Closes the greased gear case of a small drive and holds the free ends of its gear pins. Datum (mm): x and z across the case, y toward the cover.
- Case rim: y 21.7. Screws 2.2 × 6 at (10, 125), (−18.2, 137.7), (−11, 98.8).
- For location the case offers a 2.04 hole at (16.2, 122), and a 2.04 slot at (−20.3, 113.5) pointing at it; both are 9.3 deep.
- Pins, 2.5 in diameter, end at y 24: (−5.26, 110.87), (−7.86, 125.64), (0, 142.5). The last pushes sideways with up to 57 N.
- Gears end at y 21.5. The first has a moulding mark, up to 0.5 high, between diameters 4.9 and 9.2.
- Motor shaft at (6.74, 110.87) ends at y 21.5, flush with its pinion, 5.84 in diameter; both may come 0.5 further.
- Housing: wall at y 26, roof at z 159.5.
- 60,000 a year.

Three pins, three screws and two locating points must all meet at once, so only the locating points fit closely. Two moulded dowels, 2 mm in diameter and 3.6 long, do that. The pins stand 2.3 mm above the rim, so the dowels enter first and guide the cover on.

The pin sockets are 2.65 mm and the screw holes 2.6, which leaves room for the scatter between two mouldings. The socket's lead-in takes 0.3 mm of the pin's 2.3, and the pin's own chamfer 0.25, so the heaviest pin bears on 1.75 mm, with 57 / (2.5 × 1.75) = 13 MPa. PA6-GF30 takes this and stays stiff in grease.

The plate is only 1.6 mm thick. Bosses over the pins rise to y 25.2, still clear of the housing at 26.

Two recesses face the gears. A ring groove 0.5 mm deep clears the first gear's moulding mark and leaves a land inside it for the gear to run on. A pocket 0.6 deep gives the motor shaft 0.8 mm in all. Everything draws in one direction, so the mould needs no side cores.

CAD program (build123d, mm):

```python
"""Gear cover."""

from math import acos, atan2, copysign, cos, degrees, radians, sin
from build123d import *

THIN_WALL = 1.6
DRAFT = 1
PIN_DRAFT = 0.5
SHUT_OFF = 3  # the lean of the ring groove's walls, in degrees
PLAY = 0.2
LEAD = 0.4
SMALL_LEAD = 0.3
GATE_SINK = 0.5  # room for a gate's vestige, on top of the running play
WIDTH, DEPTH, HEIGHT = 85, 56, 166
SMALL_BOSS = 4.6
WHEEL_D = 26
WHEEL_AT = (0, HEIGHT - WHEEL_D / 2)
STAGES = ((0.4, 12, 48), (0.5, 12, 48), (0.6, 12, 50), (0.7, 12, 18))  # module, pinion, wheel: 100 to 1
MESH_ANGLES = (0, -80, -115, -90)  # from each wheel to its pinion
SHIFT = 0.3
PLATE_Y, LID_Y, LID_TOP_Z = (10, 12.4), 21.7, 158.4
PIN_D = 2.5
GEAR_PIN_L = 14
GEAR_PIN_Y = PLATE_Y[0]
LID_PIN_BORE, LID_CLEAR = 2.65, 2.6  # the cover's holes for pins and screws leave room for the scatter of two mouldings
LID_RECESS_D, LID_RECESS_DEPTH = 7, 0.6  # over the pinion, for the motor shaft's length and end play
GEAR_GATE_TRACK = (4.9, 9.2)  # the moulded gears' gates run over ring grooves between these diameters
MOTOR_HOLES = 17
LID_SCREWS = ((10, 125), (-18.2, 137.7), (-11, 98.8))
LID_DOWELS = ((16.2, 122), (-20.3, 113.5))
DOWEL_D = 2
DOWEL_L = 3.6
CUT = Mode.SUBTRACT
SIDES = (-1, 1)
SKETCH_PLANES = {"x": (Plane.YZ, 1), "y": (Plane.XZ, -1), "z": (Plane.XY, 1)}


def polar(radius, angle):
    return Vector(radius * cos(radians(angle)), radius * sin(radians(angle)))


def gear_centres():
    """Motor, three gears and wheel, laid out backward from the wheel."""
    centres = [WHEEL_AT]
    for (module, pinion, wheel), angle in zip(STAGES[::-1], MESH_ANGLES[::-1]):
        at = Vector(centres[0]) + polar(module * (pinion + wheel) / 2, angle)
        centres.insert(0, (at.X, at.Y))
    return centres


MOTOR_AT, *GEARS_AT, _ = gear_centres()
MOTOR_SCREWS = [(MOTOR_AT[0], MOTOR_AT[1] + side * MOTOR_HOLES / 2) for side in SIDES]


def span(size, middle=0):
    return middle - size / 2, middle + size / 2


def oblong(across, high, radius=0):
    with BuildSketch() as sketch, Locations((sum(across) / 2, sum(high) / 2)):
        size = abs(across[1] - across[0]), abs(high[1] - high[0])
        if radius:
            RectangleRounded(*size, radius)
        else:
            Rectangle(*size)
    return sketch.sketch


def disc(at, diameter):
    with BuildSketch() as sketch, Locations(at):
        Circle(diameter / 2)
    return sketch.sketch


def belt(circles, grow=0):
    """The outline round circles (centre, radius) that follow each other anticlockwise."""
    rounds = [(Vector(at), radius + grow) for at, radius in circles]
    pairs = list(zip(rounds, rounds[1:] + rounds[:1]))
    normals = [degrees(atan2((b - a).Y, (b - a).X) - acos((ra - rb) / (b - a).length)) for (a, ra), (b, rb) in pairs]
    with BuildSketch() as sketch:
        with BuildLine():
            for k, ((a, ra), (b, rb)) in enumerate(pairs):
                CenterArc(a, ra, normals[k - 1], (normals[k] - normals[k - 1]) % 360)
                Line(a + polar(ra, normals[k]), b + polar(rb, normals[k]))
        make_face()
    return sketch.sketch


def pad(sketch, axis, start, end, draft=DRAFT, mode=Mode.ADD):
    """Extrudes a sketch along an axis. It has its size at start, and narrows by the draft toward end."""
    plane, way = SKETCH_PLANES[axis]
    rise = way * (end - start)
    for face in sketch.faces():
        prism = Solid.extrude(face, (0, 0, rise))
        if draft:
            walls = [wall for wall in prism.faces() if abs(wall.normal_at().Z) < 0.5]
            prism = prism.draft(walls, Plane((0, 0, 0), z_dir=(0, 0, rise)), draft)
        add(plane.offset(way * start).location * prism, mode=mode)


def box(x, y, z, mode=Mode.ADD):
    pad(oblong(x, y), "z", *z, draft=0, mode=mode)


def bore(at, diameter, axis, mouth, end, draft=0, lead=LEAD):
    """A hole with a lead-in at its mouth."""
    pad(disc(at, diameter), axis, mouth, end, draft, CUT)
    pad(disc(at, diameter + 2 * lead), axis, mouth, mouth + copysign(lead, end - mouth), 45, CUT)


def gear_room():
    tips = [(at, module * (wheel / 2 + 1 - SHIFT) + 0.7) for at, (module, _, wheel) in zip(GEARS_AT, STAGES)]
    return [*tips[::-1], (MOTOR_SCREWS[0], 3.8)]


def gate_track(at, face_y, way):
    """A ring groove that clears the gate on a gear's face; the gear bears on the land inside it."""
    land, outer = GEAR_GATE_TRACK
    with BuildPart() as groove:
        pad(disc(at, outer), "y", face_y, face_y + way * GATE_SINK, SHUT_OFF)
        pad(disc(at, land), "y", face_y, face_y + way * GATE_SINK, -SHUT_OFF, CUT)
    return groove.part


back, pin_end = LID_Y + THIN_WALL, GEAR_PIN_Y + GEAR_PIN_L + PLAY
with BuildPart() as cover:
    pad(belt(gear_room(), THIN_WALL - PLAY), "y", LID_Y, back, 0)
    box(span(WIDTH), (0, DEPTH), (LID_TOP_Z, HEIGHT), CUT)
    for at in LID_SCREWS:
        pad(disc(at, SMALL_BOSS + 0.4), "y", LID_Y, back, 0)
        pad(disc(at, LID_CLEAR), "y", LID_Y, back, 0, CUT)
    for at in LID_DOWELS:  # they enter before the pins do
        pad(disc(at, SMALL_BOSS), "y", LID_Y, back, 0)
        pad(disc(at, DOWEL_D), "y", LID_Y, LID_Y - DOWEL_L, PIN_DRAFT)
    for at in GEARS_AT:
        pad(disc(at, PIN_D + 3), "y", back, pin_end + 1)
        bore(at, LID_PIN_BORE, "y", LID_Y, pin_end, lead=SMALL_LEAD)
    add(gate_track(GEARS_AT[0], LID_Y, 1), mode=CUT)
    pad(disc(MOTOR_AT, LID_RECESS_D), "y", LID_Y, LID_Y + LID_RECESS_DEPTH, mode=CUT)

result = cover.part
```
